The last gear of a small servo is also its output shaft. Sizes in mm; z from the servo's underside, angles from the side away from the driving pinion.
- Pinion: 12 teeth, module 0.5, 20°, shift +0.4, centres 10.95, z 26 to 30.3. Reduce by 31:12.
- Above it, on its axis, a 14.5 wheel turns at z 30.3 to 33.3.
- Side walls: 8.45 from the axis; end wall and two screw posts, away from the pinion: 8.4.
- Lower bearing: fixed spigot 5.2, z 24.3 to 27.8, on a thrust collar.
- Upper bearing: bush bore 6.0, z 33.65 to 36.85, in a housing 10.4 across; it takes pull.
- Running play 0.06; end float 0.2.
- Turn a sensor shaft without play: 3 across, 1.8 over flats, flats z 26.7 to 31.2.
- Horn from z 38: 25-tooth spline 5.9, hub 3.5 deep, screw 2.6.
- Case blocks, from radius 4.2 outward and z 30.4 up, stop it at ±95°.
- Torque 0.4 N m; 40 N sideways on the horn.
- 200,000 a year.

Teeth, both bearings, spline, stop and sensor drive must share one axis, so they are one moulding. The teeth carry 0.4 N m / 7.75 mm = 52 N, which calls for glass-filled nylon.

Thirty-one teeth with an addendum of 0.9 module make a 16.4 mm wheel, 0.25 mm clear of the side walls and 0.2 mm clear of the end wall and the screw posts. A 1.8 mm web joins rim and hub, which keeps the sections thin.

The hub's 5.26 mm bore runs on the spigot, and a 5.94 mm journal runs in the bush. The shoulder between them is 7 mm, because the neighbouring wheel passes 0.2 mm away. Twisting stress at the spline's 5.4 mm root, with the screw pilot in it, is about 400 N mm / 30 mm³ = 13 MPa.

A slot takes the sensor's flats, and four small ribs crush against them to remove the play. A 2.4 mm wide lug reaches 6.8 mm from the axis to meet the blocks. The screw pilot is 2.1 mm across and 6.5 mm deep.

The part in CadQuery (millimetres):

```python
"""Output gear."""

import math
import cadquery as cq

HEIGHT = 36.6
DRAFT, DEEP_DRAFT, LIP_DRAFT = 1, 0.5, 3
PLAY = 0.05
GAP = 0.1
RUN = 0.06  # on the output's running diameters; the moulds' cores are trimmed to it on conditioned samples
END_FLOAT, FACE_GAP = 0.2, 0.5  # along a stack of gears, and between wheels that overlap
CRUSH, CRUSH_RIB = 0.045, 0.7  # how far a crush rib stands into what it grips, and its width
LEAD_IN, ROOT_R = 0.3, 0.3
MERGE = 0.2  # how far a rib runs on into the wall that carries it
BOSS_H = 1.4
COLLAR_Z = 24.3
SPIGOT_D = 5.2
STAGE_1_FACE, STAGE_2_FACE, STAGE_4_FACE = 1, 1.8, 3.8
STAGE_4_MODULE = 0.5
STAGE_4_WHEEL = (31, 0, 0, 0.9, 1.25)  # count, shift, thinning, addendum, dedendum
PRESSURE_ANGLE = 20


def tan(degrees):
    return math.tan(math.radians(degrees))


GEAR_1_Z = 22.2  # the wheels' undersides
GEAR_2_Z = GEAR_1_Z + STAGE_1_FACE + FACE_GAP
OUTPUT_WHEEL_Z = GEAR_2_Z + STAGE_2_FACE + FACE_GAP
PAD_Z = 33.65
GATE_WELL = 1.6
GATE_SINK = 0.3
SPLINE_D, SPLINE_ROOT, SPLINE_TOP = 5.9, 5.4, 42.2
SPLINE_TEETH = 25  # for standard 25T servo horns
SPLINE_GROOVE = ((0, -0.06), (0.4, -0.35), (0.4, 0.35), (0, 0.06))  # from the root outward
HORN_PILOT, HORN_PILOT_DEPTH = 2.1, 6.5  # for a 2.6 mm horn screw
SHOULDER_D, HUB_D, HUB_BORE_Z, RIM_BORE = 7, 7.4, 28, 11.6
WEB_Z, WEB_T, SLOT_Z, SLOT_RIB_PITCH = 27.1, 1.8, 32.7, 1.6
LUG_W, LUG_REACH, LUG_TOP = 2.4, 6.8, 33.3
BUSH_L = 3.2
BEARING_D = 6
JOURNAL_D = BEARING_D - RUN
POT_SHAFT_D = 3
POT_FLATS = 1.8
OUTPUT_Z = COLLAR_Z + END_FLOAT / 2  # the output gear's origin: the underside of its hub


def post(d, z0, z1, draft=DRAFT, foot_r=0.0, tip_r=0.0):
    """A round boss or core pin, d across at z0, that narrows toward z1; its foot may be blended and its tip rounded."""
    way = math.copysign(1, z1 - z0)
    profile = cq.Workplane("XZ").moveTo(0, z0).lineTo(d / 2 + foot_r, z0)
    if foot_r:
        sag = foot_r * (1 - math.sqrt(0.5))
        profile = profile.threePointArc((d / 2 + sag, z0 + way * sag), (d / 2, z0 + way * foot_r))
    pin = (
        profile.lineTo(d / 2 - (abs(z1 - z0) - foot_r) * tan(draft), z1)
        .lineTo(0, z1)
        .close()
        .revolve(360, (0, 0, 0), (0, 1, 0))
    )
    if tip_r:
        pin = pin.faces(">Z" if way > 0 else "<Z").edges().fillet(tip_r)
    return pin


def socket(d, z0, z1, draft=0):
    """A hole that opens at z0 with a lead-in and ends at z1."""
    depth = z1 - z0
    return (
        cq.Workplane("XZ")
        .polyline([(0, z0), (d / 2 + LEAD_IN * tan(30), z0), (d / 2, z0 + math.copysign(LEAD_IN, depth)),
                   (d / 2 - abs(depth) * tan(draft), z1), (0, z1)])
        .close()
        .revolve(360, (0, 0, 0), (0, 1, 0))
    )


def crush_rib(z0, z1):
    """A round rib that grows from a blind hole's floor at z0, and ends with a lead-in short of its mouth at z1."""
    return post(CRUSH_RIB, z0, z1 - math.copysign(LEAD_IN, z1 - z0), 0, tip_r=ROOT_R)


def rib(x_range, y_range, z0, z1, draft=DEEP_DRAFT):
    """A rib that grows from z0 and has the given outline at its free edge z1."""
    length, width = (abs(b - a) + 2 * abs(z1 - z0) * tan(draft) for a, b in (x_range, y_range))
    return (
        cq.Workplane("XY", origin=(sum(x_range) / 2, sum(y_range) / 2, z0))
        .rect(length, width)
        .extrude(z1 - z0, taper=draft)
    )


def gear_outline(module, teeth, shift, thinning, addendum, dedendum, tooth_at):
    """Involute teeth; each root is one arc, tangent to both flanks. One tooth points tooth_at degrees from +x."""
    alpha, step = math.radians(PRESSURE_ANGLE), math.tau / teeth
    pitch_r = module * teeth / 2
    base_r, tip_r, root_r = pitch_r * math.cos(alpha), pitch_r + module * (addendum + shift), pitch_r - module * (dedendum - shift)

    def involute(angle):
        return math.tan(angle) - angle

    def slope(r):
        return math.acos(min(base_r / r, 1))

    def half_tooth(r):
        return (math.pi / 2 + 2 * shift * math.tan(alpha) - thinning) / teeth + involute(alpha) - involute(slope(r))

    def polar(r, angle):
        return r * math.cos(angle), r * math.sin(angle)

    # The flank's foot is where the tangent arc just reaches the root circle
    low, high = root_r, root_r + module
    for _ in range(30):
        foot_r = (low + high) / 2
        half_gap = step / 2 - half_tooth(foot_r)
        floor_r = foot_r * (math.cos(slope(foot_r)) - math.sin(half_gap)) / math.cos(slope(foot_r) + half_gap)
        low, high = (foot_r, high) if floor_r < root_r else (low, foot_r)

    radii = [foot_r + (tip_r - foot_r) * k / 5 for k in range(6)]
    first = math.radians(tooth_at)
    outline = cq.Workplane("XY").moveTo(*polar(foot_r, first - half_tooth(foot_r)))
    for k in range(teeth):
        middle = first + k * step
        rising = [polar(r, middle - half_tooth(r)) for r in radii]
        falling = [polar(r, middle + half_tooth(r)) for r in reversed(radii)]
        outline = (
            outline
            .spline(rising[1:], tangents=[polar(1, middle - half_tooth(r) + slope(r)) for r in (foot_r, tip_r)],
                    includeCurrent=True)
            .threePointArc(polar(tip_r, middle), falling[0])
            .spline(falling[1:], tangents=[polar(-1, middle + half_tooth(r) - slope(r)) for r in (tip_r, foot_r)],
                    includeCurrent=True)
            .threePointArc(polar(root_r, middle + step / 2), polar(foot_r, middle + step - half_tooth(foot_r)))
        )
    return outline.close()


def wheel_outline(module, wheel, toward):
    """A gap points toward the mating pinion."""
    return gear_outline(module, *wheel, toward + 180 / wheel[0])


def flatted_shaft(more=0.0):
    """The potentiometer shaft's section across its flats."""
    r, y = (POT_SHAFT_D + more) / 2, (POT_FLATS + more) / 2
    x = math.sqrt(r**2 - y**2)
    return (
        cq.Workplane("XY")
        .moveTo(-x, -y)
        .lineTo(x, -y)
        .threePointArc((r, 0), (x, y))
        .lineTo(-x, y)
        .threePointArc((-r, 0), (-x, -y))
        .close()
    )


wheel_z, web_z, shoulder, spline_z, top = (z - OUTPUT_Z for z in (OUTPUT_WHEEL_Z, WEB_Z, PAD_Z - END_FLOAT / 2, HEIGHT + BOSS_H, SPLINE_TOP))
bore_z, journal_top = HUB_BORE_Z - OUTPUT_Z, shoulder + BUSH_L - END_FLOAT

groove_length = top - spline_z + 1
groove = cq.Solid.extrudeLinear(
    cq.Wire.makePolygon([cq.Vector(SPLINE_ROOT / 2 + x, y, spline_z) for x, y in SPLINE_GROOVE], close=True),
    [],
    cq.Vector(-groove_length * tan(DRAFT), 0, groove_length),
)
grooves = cq.Workplane("XY").polarArray(0, 0, 360, SPLINE_TEETH).eachpoint(lambda loc: groove.moved(loc))
spline_lead_in = (
    cq.Workplane("XZ")
    .polyline([(SPLINE_ROOT / 2, top), (SPLINE_D / 2, top), (SPLINE_D / 2, top - LEAD_IN)])
    .close()
    .revolve(360, (0, 0, 0), (0, 1, 0))
)
spline = (
    cq.Workplane("XY", origin=(0, 0, spline_z))
    .circle(SPLINE_D / 2)
    .extrude(top - spline_z, taper=DEEP_DRAFT)
    .cut(grooves)
    .cut(spline_lead_in)
)

# Toothed rim on a web
gear = (
    wheel_outline(STAGE_4_MODULE, STAGE_4_WHEEL, 180)
    .extrude(STAGE_4_FACE)
    .translate((0, 0, wheel_z))
    .cut(post(RIM_BORE, wheel_z, web_z, LIP_DRAFT, tip_r=ROOT_R))
    .cut(post(RIM_BORE, wheel_z + STAGE_4_FACE, web_z + WEB_T, LIP_DRAFT, tip_r=ROOT_R))
)

# Hub, thrust shoulder, journal, stop lug, and opposite the lug a rib for the gate
gear = (
    gear.union(post(HUB_D, web_z, 0, foot_r=ROOT_R))
    .union(post(SHOULDER_D, web_z + WEB_T, shoulder, DEEP_DRAFT, foot_r=ROOT_R))
    .union(post(JOURNAL_D, shoulder, journal_top, 0))
    .union(post(JOURNAL_D, journal_top, spline_z, DEEP_DRAFT))
    .union(rib((JOURNAL_D / 3, LUG_REACH), (-LUG_W / 2, LUG_W / 2), web_z + WEB_T, LUG_TOP - OUTPUT_Z))
    .union(rib((-RIM_BORE / 2 - MERGE, MERGE - HUB_D / 2), (-GATE_WELL / 2, GATE_WELL / 2), web_z, GATE_SINK, DRAFT))
)

gear = gear.union(spline).cut(socket(HORN_PILOT, top, top - HORN_PILOT_DEPTH, DEEP_DRAFT))

# Bore for the deck's spigot, and the slot that turns the potentiometer; crush ribs take the play out of its flats
slot = flatted_shaft(2 * GAP + PLAY).extrude(SLOT_Z - HUB_BORE_Z, taper=DEEP_DRAFT).translate((0, 0, bore_z))
slot_rib = crush_rib(SLOT_Z - OUTPUT_Z, bore_z).val()
slot_ribs = (
    cq.Workplane("XY")
    .rarray(SLOT_RIB_PITCH, POT_FLATS + CRUSH_RIB - 2 * CRUSH, 2, 2)
    .eachpoint(lambda loc: slot_rib.moved(loc))
)
gear = gear.cut(socket(SPIGOT_D + RUN, 0, bore_z)).cut(slot).union(slot_ribs)

result = gear
```
